Between a strain wave gear and the housing of a robot's elbow joint lies a plate that clamps the gear's thin brim and carries the motor shaft's rear bearing.

Datum: the gear's rear face, plus toward the motor.
- Housing: 110 mm bore, shoulder at +5.
- Twelve M4 gear screws pass through on a 102 mm circle, first at 15°; a 3 mm pin at 90° on that circle clocks gear, plate and housing.
- Bearing 25 × 37 × 7 mm, from −5.5 to +1.5, inside the gear's cup, which is 62.8 mm wide there. Its inner ring is 28.8 mm across.
- Wave spring behind the bearing: 3 mm free, 180 N at 1.5 mm.
- Motor winding starts at +6.
- Torque through the clamped faces: 188 N m peak.
- Yearly need: 3,000.

The bearing must run true to the housing, so the plate's rim, 109.95 mm across, centres it in the 110 mm bore. Rim and bearing seat are round about one axis: a turned piece of 6061-T6, drilled in a jig.

The disc is 5 mm thick and fills the space between gear and shoulder, which leaves 1 mm to the winding. The bearing is wider than the disc, so a hub with a 4 mm wall reaches 5.5 mm into the gear's cup and holds it over its full width. At 45 mm across, the hub stays about 9 mm clear of the cup.

A 2 mm lip at the motor side backs the spring and leaves it 1.5 mm, where it gives its 180 N. The lip's 31 mm bore clears the turning inner ring.

Each gear screw answers for 188 N m / (12 × 51 mm) = 307 N, carried by friction of the clamped faces. The pin is pressed into the plate and only sets the angle.

CAD program (build123d, mm):

```python
"""Medium end plate. The gear's rear face lies at z = -24, and +z points toward the motor."""

from dataclasses import dataclass
from math import cos, radians, sin
from build123d import *

CLEAR = {2: 2.4, 2.5: 2.9, 3: 3.4, 4: 4.5, 5: 5.5, 6: 6.6, 8: 8.5}
LEAD_IN = 0.5
PLAY = 0.05
PIN_TIGHT = 0.02


@dataclass(frozen=True)
class Size:
    """One size of joint. Its z axis runs from the output to the lid; the side port lies along +x."""

    name: str
    r: float  # barrel
    lip: float  # port axis to the output end
    port: float  # barrel axis to the port's shoulder
    band: float  # width of a seam
    spigot: float  # radius on which two rings couple
    radial: tuple  # coupling screws: thread, count
    rim: tuple  # rear opening: height on the axis, slant
    top: tuple  # lid: height on the axis, tilt, edge radius
    wall: float  # barrel
    gear: tuple  # catalogue size, length, width of the outer ring, width of the cam
    spline: tuple  # radii: teeth, output screws, output ring, gear screws
    bolt: tuple  # thread, gear screws and their length, output screws and their length
    plate: float  # gear end plate
    bearing: tuple  # name, bore, outside, width, inner ring's outside
    shoulder: float  # height of the step that the front bearing lies against
    motor: tuple  # radii of stator and air gap, stack, end winding
    board_z: float
    carrier_r: float
    post_r: float
    lid_posts: tuple
    phases: tuple  # motor leads: plug, diameter
    cooled: bool  # the bridge sheds its heat into shelves of the housing

    ring = property(lambda s: s.r - 1.5)  # outside of the coupling ring
    ring_end = property(lambda s: s.band - SEAM_GAP)
    mouth = property(lambda s: -s.lip)
    gear_r = property(lambda s: s.r - s.wall)
    gear_front = property(lambda s: 5 - s.lip)
    gear_back = property(lambda s: s.gear_front + s.gear[1])
    race_front = property(lambda s: s.gear_back - BRIM - s.gear[2])
    web_z = property(lambda s: s.gear_back + s.plate)
    front_bearing = property(lambda s: s.gear_front + 0.5)
    pilot_end = property(lambda s: s.front_bearing + s.bearing[3])
    cam_z = property(lambda s: s.pilot_end + 1)
    cam_r = property(lambda s: s.bearing[1] / 2 + s.shoulder)  # its seat on the shaft
    spring_z = property(lambda s: s.web_z - PLATE_LIP - SPRING_GAP)
    rear_bearing = property(lambda s: s.spring_z - s.bearing[3])
    stack_z = property(lambda s: s.web_z + 1 + s.motor[3])
    stack_end = property(lambda s: s.stack_z + s.motor[2])
    winding_top = property(lambda s: s.stack_end + s.motor[3])
    sleeve_end = property(lambda s: s.winding_top + WINDING_GAP if s.cooled else s.stack_end + SLEEVE_LIP)
    flange_floor = property(lambda s: -s.lip - 2.5)
    board_r = property(lambda s: s.gear_r - 2)
    board_top = property(lambda s: s.board_z + BOARD)
    plug_r = property(lambda s: s.board_r - 6.5)
    motor_plug = property(lambda s: MOTOR_PLUGS[s.phases[0]])
    lead_r = property(lambda s: s.board_r - 1.5)
    bridge_r = property(lambda s: 0.64 * s.board_r)
    carrier_z = property(lambda s: s.board_top + BOARD_POST)
    brake_z = property(lambda s: s.carrier_z - BRAKE_DROP)
    flats_z = property(lambda s: s.brake_z - CLUTCH / 2 - 1)
    reader_z = property(lambda s: s.carrier_z + CARRIER)
    shaft_end = property(lambda s: s.reader_z + CODE_RING_TOP)
    rear_z = property(lambda s: s.reader_z + REAR_POST[0])
    encoder_z = property(lambda s: s.rear_z - ENCODER_BOSS - ENCODER_HEIGHT)
    tube_end = property(lambda s: s.encoder_z + ENCODER_HUB)
    rim_plane = property(lambda s: Plane(Location((0, 0, s.rim[0]), (0, -s.rim[1], 0))))


MEDIUM = Size("Medium", r=59, lip=66, port=64, band=11, spigot=53, radial=(4, 12), rim=(39.5, 18), top=(68, 6, 10), wall=4,
              gear=(25, 37, 19, 12), spline=(32, 37.5, 42.5, 51), bolt=(4, 12, 35, 16, 16), plate=5, bearing=("6805", 25, 37, 7, 28.8), shoulder=1,
              motor=(42.5, 26, 23, 4.5), board_z=20, carrier_r=34, post_r=48, lid_posts=(18, 15, 18), phases=("Heavy motor plug", 2), cooled=True)
SEAM_GAP = 0.5
SLEEVE_LIP = 2.5
BRIM, PLATE_LIP, SPRING_GAP = 3, 2, 1.5
GEAR_PIN, GEAR_PIN_ANGLE = (3, 12), 90  # clocks the end plate to the gear and to the housing
BOARD_POST = 15
BOARD = 1.6
CARRIER = 3
STAR = 2
LINING = 1
PRESSURE_PLATE = 1.5
CLUTCH = STAR + 2 * (LINING + PRESSURE_PLATE)
BRAKE_DROP = 5
CODE_RING_TOP = 4.2
ENCODER_HEIGHT = 7
ENCODER_HUB = 6
ENCODER_BOSS = 0.5
REAR_POST = (14, 4, 2.5, 4)
MOTOR_PLUGS = {"Motor plug": ((5.2, 13.5, 15), 3.5, 1.8), "Heavy motor plug": ((8.2, 21.5, 22), 6.5, 2.8)}  # size, pitch, pin hole
WINDING_GAP = 0.7


def section(points):
    """Half section of a round piece from (radius, z) corners; a third number breaks the corner, or rounds it if negative."""
    with BuildSketch() as half:
        with BuildLine():
            Polyline([p[:2] for p in points], close=True)
        make_face()
        for r, z, edge in (p for p in points if len(p) == 3):
            corner = half.vertices().sort_by_distance((r, z, 0))[0]
            chamfer(corner, edge) if edge > 0 else fillet(corner, -edge)
    return Plane.XZ * half.face()


def polar(r, angle, z=0):
    return Vector(r * cos(radians(angle)), r * sin(radians(angle)), z)


def circle_of(r, count, z=0, start=0):
    return [polar(r, start + 360 * k / count, z) for k in range(count)]


def bore(places, d, depth):
    """Cuts a hole at each place, down that place's z axis."""
    with Locations(*places):
        Cylinder(d / 2, depth, align=BELOW, mode=Mode.SUBTRACT)


BELOW = (Align.CENTER, Align.CENTER, Align.MAX)


def gear_screws(size, z):
    return circle_of(size.spline[3], size.bolt[1], z, 180 / size.bolt[1])


def gear_pin(size, z):
    return [polar(size.spline[3], GEAR_PIN_ANGLE, z)]


def end_plate_section(size):
    """Its hub reaches into the flexspline and holds the rear bearing and the wave spring."""
    seat, rim, hub = size.bearing[2] / 2, size.gear_r - PLAY / 2, size.bearing[2] / 2 + 4
    return section([(seat, size.rear_bearing, LEAD_IN), (hub, size.rear_bearing, LEAD_IN), (hub, size.gear_back), (rim, size.gear_back, LEAD_IN), (rim, size.web_z, LEAD_IN),
                    (seat - 3, size.web_z, LEAD_IN), (seat - 3, size.web_z - PLATE_LIP), (seat, size.web_z - PLATE_LIP)])


size = MEDIUM

with BuildPart() as plate:
    revolve(end_plate_section(size), Axis.Z)
    bore(gear_screws(size, size.web_z), CLEAR[size.bolt[0]], size.plate)
    bore(gear_pin(size, size.web_z), GEAR_PIN[0] - PIN_TIGHT, size.plate)

result = plate.part
```
